A servo motor's front bearing, 35 mm outside, sits in the flange with its rear face 0.15 mm proud, and this part must hold its outer ring there against a 50 N push on the shaft. The flange offers three M3 threads on a 42.5 mm circle, 120° apart. When the part is fitted the rotor, 30 mm across, is already on the shaft behind the bearing, so the part has to come over it. The winding begins 4.5 mm behind the bearing's face, and the surrounding housing has a 58 mm bore. It is dry inside; 3,000 are made a year.

A flat ring does this, laser-cut from 2 mm S235 and zinc-plated. No bend or machined step is needed, because the bearing's 0.15 mm of stand-out makes the screws press on the bearing and not on the flange.

The bore is 31 mm. That passes over the 30 mm rotor with 0.5 mm to spare all round and still covers 2 mm of the bearing's outer ring.

Thickness is limited by the winding: 2 mm of plate and 1.65 mm of button head leave 0.85 mm of the 4.5 mm free. The outside is 53 mm, which gives the 3.4 mm screw holes 3.5 mm of edge and stays 2.5 mm clear of the housing. Each screw carries about 17 N of the shaft's push.

The part in CadQuery (millimetres):

```python
"""Bearing plate."""

import math
import cadquery as cq


def polar(radius, *angles):
    return [(radius * math.cos(math.radians(a)), radius * math.sin(math.radians(a))) for a in angles]


CLEAR_M3 = 3.4
CLAMP_CIRCLE = 42.5
CLAMP_ANGLES = (90, 210, 330)
CLAMP_D, CLAMP_BORE, CLAMP_T = 53, 31, 2
CLAMP_SCREWS = polar(CLAMP_CIRCLE / 2, *CLAMP_ANGLES)

plate = (
    cq.Workplane("XY")
    .circle(CLAMP_D / 2)
    .circle(CLAMP_BORE / 2)
    .pushPoints(CLAMP_SCREWS)
    .circle(CLEAR_M3 / 2)
    .extrude(CLAMP_T)
)

result = plate
```
